Four pins hold the tower of a brick-built toy to its two feet, two on each side, 8 mm apart. From the plane where beam and foot meet, each has a 4.9 mm hole from 0.9 to 7.1 mm, widened to at least 6.0 mm across out to both faces, at 0.1 and 7.9 mm. The foot's hole is straight; the beam's is drafted, from 4.9 mm at its middle to 4.96 mm where it meets the counterbores. The joint must not rattle, because gears run in the tower above. A child pushes the pins in and pulls them out by hand, many times, and nothing should stand more than 0.2 mm out of the outer faces. Someone leaning on the tower puts 12.5 N of shear on each pin. That makes 120,000 pins a year.

Repeated snapping asks for a springy, slippery plastic, so the pin is moulded in acetal. It is symmetrical, 15.9 mm long, and goes in either way round. A collar 5.7 mm across and 1.5 mm long sits in the two inner counterbores and sets the depth.

Each end is split by a 1.5 mm slot into two prongs. A barb on each prong, 2.6 mm wide, springs into the outer counterbore. Its 30 degree ramp lets the pin out again.

The 4.8 mm shank alone would be loose in the hole. Four ribs only 0.5 mm wide, 4.92 to 4.98 mm across, take up the play, and being narrow they yield without jamming. In the beam's drafted hole they grip from about 2.3 mm on. Flats at 4.6 mm keep the mould's flash off the hole. Shear is 12.5 N over 10 mm², or 1.2 MPa.

The model, in OpenSCAD:

```openscad
// Friction pin.

$fn = 96;

PITCH = 8;
HOLE_D = 4.9;
// shank, flats and bore; the flats keep flash off the hole
PIN_D = 4.8;
PIN_FLATS = 4.6;
PIN_BORE = 3.1;
// four ribs leave the pin no play: width, and size at the collar and on the prongs
PIN_RIB = 0.5;
PIN_RIB_D = [4.92, 4.98];
PIN_COLLAR_D = 5.7;
PIN_COLLAR = 0.75;
// a narrow barb on each prong's back, with flat ramps: in and out with about 15 N
PIN_BARB = 0.2;
PIN_BARB_W = 2.6;
PIN_BARB_AT = 7.5;
PIN_RAMP = 30;
PIN_END = 7.95;
PIN_TIP_D = 4.7;
PIN_SLOT = 1.5;
PIN_SLOT_DEEP = 5.5;

ribbed = true;

module cross(across, rib) {
    square([across, rib], center = true);
    square([rib, across], center = true);
}

// Turns a profile of [radius, x] points about the x axis.
module turned(points) {
    rotate([0, 90, 0])
        rotate_extrude()
            polygon(points);
}

// Collar, shank and two barbed prongs, along +x.
module pin_half(ribbed) {
    crest = HOLE_D / 2 + PIN_BARB;
    shank = PIN_D / 2;
    flat = PIN_FLATS / 2;
    run = 1 / tan(PIN_RAMP);
    foot = PIN_BARB_AT - run * (crest - shank);

    module barbs() {
        intersection() {
            turned([
                [shank, foot], [crest, PIN_BARB_AT], [PIN_TIP_D / 2, PIN_END],
                [flat - 0.4, PIN_END], [flat - 0.4, foot]
            ]);
            cube([2 * PITCH, PITCH, PIN_BARB_W], center = true);
        }
    }

    module ribs() {
        intersection() {
            turned([
                [flat - 0.4, PIN_COLLAR], [flat - 0.4, foot - 0.4], [flat, foot - 0.4],
                [PIN_RIB_D[1] / 2, foot - 0.8], [PIN_RIB_D[0] / 2, PIN_COLLAR]
            ]);
            rotate([90, 0, 90])
                linear_extrude(PITCH)
                    rotate(45)
                        cross(PITCH, PIN_RIB);
        }
    }

    module flat_cut() {
        polygon([
            [PIN_COLLAR, flat], [foot - run * (shank - flat) - 0.05, flat],
            [PIN_BARB_AT - 0.05, crest], [PIN_COLLAR, crest]
        ]);
    }

    difference() {
        union() {
            turned([
                [PIN_BORE / 2, 0], [PIN_BORE / 2 + 0.07, PIN_END], [PIN_TIP_D / 2, PIN_END],
                [shank, PIN_BARB_AT], [shank, PIN_COLLAR],
                [PIN_COLLAR_D / 2, PIN_COLLAR], [PIN_COLLAR_D / 2, 0]
            ]);
            barbs();
            if (ribbed) ribs();
        }
        linear_extrude(2 * PITCH, center = true) {
            flat_cut();
            mirror([0, 1]) flat_cut();
            hull()
                for (side = [-1, 1])
                    translate([PIN_END + side * (PIN_SLOT_DEEP - PIN_SLOT / 2), 0])
                        circle(d = PIN_SLOT);
        }
    }
}

union() {
    pin_half(ribbed);
    mirror([1, 0, 0]) pin_half(ribbed);
}
```
